Two of these blades make one rotor of a small camera drone. It turns anticlockwise seen from above, at up to 10,200 rpm unloaded, and the pair must lift 0.65 N.

Requirements, with z = 0 on the motor's flat top:

- Each blade swings on a shoulder screw 5 mm from the motor's axis. The shoulder is 2.3 mm in diameter and 3.1 mm long; the head is 3.8 mm across and 1 mm high.
- It must swing out by itself, and fold back for the pocket.
- The rotor should be 134 mm across for efficiency. The next rotor's axis is 151 mm away.
- Folded, another arm passes at z 5.2, and the blade's own arm lies at z −5.3.
- Owners hit furniture with it and replace it with a screwdriver.

We need 400,000 a year of this hand.

Outward pull and lift meet at the root. The blade weighs about 1.1 g with its centre 31 mm from the motor's axis, so at 10,200 rpm it pulls with 0.0011 × 0.031 × 1,068² = 39 N. Beside the boss the section is about 9 mm², which gives some 4 MPa; lift adds about 0.325 × 39 / 2.2 = 6 MPa. Glass-filled nylon takes that easily and keeps the thin blade stiff. It is moulded from the boss, so that the fibres run along it.

The boss is 6.4 mm across with a 2.5 mm hole. It fills 2.9 of the shoulder's 3.1 mm, so the screw can be tight while the blade swings freely. Its head sits in a recess.

The chord is widest, 16 mm, 23 mm from the pivot. Pitch falls from about 18° there to 8° at the tip, where the air meets the blade faster. The section is cambered with a round nose, and the trailing edge ends 0.5 mm thick so that the mould fills.

The model, in CadQuery:

```python
"""Anticlockwise blade."""

import cadquery as cq

PLAY = 0.2  # between pieces that move on each other
BOSS_D = 6.4
BOSS_H = 4.3
BLADE_PLAY = 0.1
SHOULDER_D, SHOULDER_L = 2.3, 3.1
BLADE_HEAD_D = 3.8
BLADE_ROWS = [  # x, leading edge y and z, trailing edge y and z, thickness
    (1, 2.5, 3.1, -2.5, 1, 1.5),
    (7, 5.2, 3.9, -4.6, 1, 1.3),
    (14, 6.5, 4.3, -7, 0.1, 1.2),
    (23, 6.7, 4.3, -8.4, -0.7, 1.1),
    (33, 6.1, 4.3, -8.6, -0.3, 1.05),
    (43, 5.3, 4.3, -7.9, 0.7, 1),
    (53, 4.1, 4.3, -5.8, 2.1, 1),
    (62, 2.5, 4.3, -3, 3.5, 0.95),
]
BLADE_LAND, CAMBER = 0.5, 0.035  # the trailing edge ends in the least land that a mould fills
AEROFOIL = [(0, 0), (0.06, 0.5), (0.18, 0.85), (0.45, 1), (0.7, 1), (0.88, 0.94), (0.97, 0.7), (1, 0)]  # share of the chord from the trailing edge, and of the thickness


def pin(z0, z1, d):
    """A plain cylinder or hole."""
    return cq.Workplane("XY").workplane(offset=z0).circle(d / 2).extrude(z1 - z0)


def camber_line(row, lift=0.0):
    """Points from a blade's trailing edge to its leading edge: lift 1 is the upper face, -1 the lower."""
    x, lead_y, lead_z, trail_y, trail_z, thickness = row
    points = []
    for share, full in AEROFOIL:
        z = trail_z + (lead_z - trail_z) * share + 4 * CAMBER * (lead_y - trail_y) * share * (1 - share)
        land = BLADE_LAND * (share < 0.5)
        points.append(cq.Vector(x, trail_y + (lead_y - trail_y) * share, z + lift * (land + (thickness - land) * full) / 2))
    return points


def blade_section(row):
    """An aerofoil with a round nose."""
    faces = [camber_line(row, lift) for lift in (1, -1)]
    curves = [
        cq.Edge.makeSpline(points, tangents=[points[1] - points[0], cq.Vector(0, 0.1, -lift)])
        for points, lift in zip(faces, (1, -1))
    ]
    return cq.Wire.assembleEdges([*curves, cq.Edge.makeLine(faces[1][0], faces[0][0])])


def make_anticlockwise_blade():
    tip = BLADE_ROWS[-1]
    blade = cq.Workplane(obj=cq.Solid.makeLoft([blade_section(row) for row in BLADE_ROWS]))
    # Rounded corners at the tip
    outline = (
        cq.Workplane("XY")
        .workplane(offset=-5)
        .polyline([
            (0, -15),
            (tip[0] - 12.8, -15),
            (tip[0] - 0.2, tip[3] + 0.6),
            (tip[0] - 0.2, tip[1] - 0.5),
            (tip[0] - 12.8, 15),
            (0, 15),
        ])
        .close()
        .extrude(13)
        .edges("|Z and >X")
        .fillet(1.5)
    )
    boss = pin(BLADE_PLAY, BOSS_H, BOSS_D).faces(">Z").edges().fillet(0.3)
    return (
        blade.intersect(outline)
        .union(boss)
        .cut(pin(0, BOSS_H, SHOULDER_D + PLAY))
        .cut(pin(SHOULDER_L - BLADE_PLAY, BOSS_H + 1, BLADE_HEAD_D + 0.8))
    )


result = make_anticlockwise_blade()
```
